Each wing of our drone holds a motor controller that gives off about 10 W in hover, and that heat has to leave through the underside. Two per aircraft, 200 a year.

Datum: centre of the opening in the flat lower skin; x along the span, y along the airflow, z outward from the skin. The opening is 53 x 27. The controller, 50 x 25, is to be bonded to the inner face of your part, at z = 0, and is carried by it. M2 threads lie at x = ±31, y = ±13.

Air from the propeller flows along y at about 10 m/s, but at most over the outboard half (positive x). In hover the stream narrows and may reach only what lies beyond x = 25. Don't stand out more than 5 mm, as the wing needs a clean underside on patrol. Air temperature is up to 40 °C, with smoke and dust; no rain.

The part closes the opening, carries the controller and spreads its heat over a surface in the airstream. That calls for a solid metal plate, so I mill it from aluminium 6061.

It is 70 x 37 x 3.5 mm. Fifteen grooves, 2.4 mm wide and 2 mm deep, run with the airflow and leave ribs of 1.2 mm on a 1.5 mm base. Their walls add 2,220 mm² to a plan area of 2,590 mm², so the cooled surface is nearly doubled. The grooves stop short of the four countersunk M2 screws, which sit in full thickness.

With the whole surface in a 10 m/s stream, 10 W would warm it by about 30 K. At the place the brief gives, at most half is in the stream, and in hover perhaps only the outer 10 mm. That outer strip has only 440 mm² of surface and sheds about 0.03 W/K; the other 4,370 mm², in nearly still air, shed about 0.04 W/K. So 10 W would warm the plate by some 140 K, to about 180 °C on a 40 °C day, while a controller of this kind stands about 100 °C. There the part would fail in hover. So I ask the wing's designer to move the opening with its threads 84 mm outboard, midway between the next two ribs of the wing; the controller and this plate go with it, and the plate keeps its shape. I also ask for the outer of those ribs to move 16 mm outboard, as it would leave the motor's plug only 9 mm at the controller's end, where it needs the 25 mm of the first place. Seen from the moved datum, the stream in hover then begins at x = 25 - 84 = -59, and the plate only at -35. The whole plate lies in the stream, and the 30 K hold: about 70 °C on a 40 °C day. That is so only once the wing is changed; until then the plate must not fly. The temperature in a long hover on a 40 °C day must be measured.

Anodising protects the surface.

CAD program (CadQuery, mm):

```python
"""Heat sink. z = 0 lies on the wing, and the ribs stand toward +z."""

import cadquery as cq

SINK = (70, 37, 3.5)
SINK_HOLES, SINK_GROOVES, SINK_PITCH, SINK_GROOVE = (62, 26), 15, 3.6, (2.4, 2)
CLEARANCE = {2: 2.4, 2.5: 2.9, 3: 3.4, 4: 4.5}
SUNK_HEAD = {2: 4.48, 2.5: 5.6, 3: 6.72}  # ISO 10642

sink = (
    cq.Workplane("XY")
    .box(*SINK, centered=(True, True, False))
    .edges("|Z")
    .fillet(2)
    .faces(">Z")
    .workplane(origin=(0, 0, SINK[2]))
    .rarray(SINK_PITCH, 1, SINK_GROOVES, 1)
    .rect(SINK_GROOVE[0], SINK[1] + 2)
    .cutBlind(-SINK_GROOVE[1])
    .faces(">Z")
    .workplane(origin=(0, 0, SINK[2]))
    .rect(*SINK_HOLES, forConstruction=True)
    .vertices()
    .cskHole(CLEARANCE[2], SUNK_HEAD[2], 90)
)

result = sink
```
